Two aluminium wheel plates, each 15 mm thick, stand 44 mm apart in a pallet shuttle's lift. The wheels hang outside the outer plate and try to push it up past the inner one. Design the spacer that stops this close to the lift's lengthwise beams, where the load leaves the plates.

Each spacer takes up to 3.2 kN crosswise from plate to plate, falling to nothing at every wheel change, and must bend as little as possible. Both plates have a 12 mm seat, 4.5 deep, on its axis, and can be reached from their outer faces. A running chain passes close by and leaves a circle of 24 mm about the axis. Greasy but dry surroundings. 800 a year.

With both ends held square, 3.2 kN over 44 mm bends the pillar with 3.2 × 22 = 70 N m. At 20 mm diameter that is 90 MPa, easy for steel C45. Stiffness settles the material: aluminium of the same size would bend three times as far, and a pillar of it as stiff as this one would be 26 mm thick, more than the chain leaves. At 20 mm there are 2 mm to spare all round.

It is turned from drawn bar. The shoulders stand 44 apart and set the plates' distance. Spigots of 11.96, 4 long, enter the seats and take the crosswise force, and the screws hold the shoulders square. Each end is tapped M8, 17 deep; the two holes leave about 10 mm of solid metal between them. Both ends are alike, so it cannot go in wrongly.

The model, in FreeCAD:

```python
"""Steel pillar."""

import FreeCAD as App
import Part
from FreeCAD import Vector

LEAD_IN = 0.5
RUNNING = 0.04
BAY = 44
SPIGOT_L = 4
STEEL_PILLAR_D, STEEL_SPIGOT_D = 20, 12
PITCH = {3: 0.5, 4: 0.7, 5: 0.8, 6: 1, 8: 1.25, 10: 1.5}


def drill(shape, z, way, d, depth=20):
    """Drills on the axis from the face at height z, which looks up or down."""
    return shape.cut(Part.makeCylinder(d / 2, depth, Vector(0, 0, z), Vector(0, 0, -way)))


def tap(shape, z, way, m, depth):
    """A blind thread, drilled three pitches deeper."""
    shape = drill(shape, z, way, m, depth)
    return drill(shape, z, way, m - PITCH[m], depth + 3 * PITCH[m])


def turned(profile):
    """Revolves a half section of (radius, z) about Z."""
    points = [Vector(r, 0, z) for r, z in profile]
    face = Part.Face(Part.makePolygon(points + points[:1]))
    return face.revolve(Vector(0, 0, 0), Vector(0, 0, 1), 360)


def stepped(*steps):
    """The half section of a solid shaft from (diameter, from, to) steps, with a lead-in at both ends."""
    points = [(d / 2, z) for d, z0, z1 in steps for z in (z0, z1)]
    (r0, z0), (r1, z1) = points[0], points[-1]
    return [(0, z0), (r0 - LEAD_IN, z0), (r0, z0 + LEAD_IN), *points[1:-1], (r1, z1 - LEAD_IN), (r1 - LEAD_IN, z1), (0, z1)]


d = STEEL_PILLAR_D
spigot = STEEL_SPIGOT_D
m = 8

end = BAY / 2 + SPIGOT_L
pillar = turned(stepped((spigot - RUNNING, -end, -BAY / 2), (d, -BAY / 2, BAY / 2), (spigot - RUNNING, BAY / 2, end)))
for way in (-1, 1):
    pillar = tap(pillar, way * end, way, m, 17)

result = pillar
Part.show(result)
```
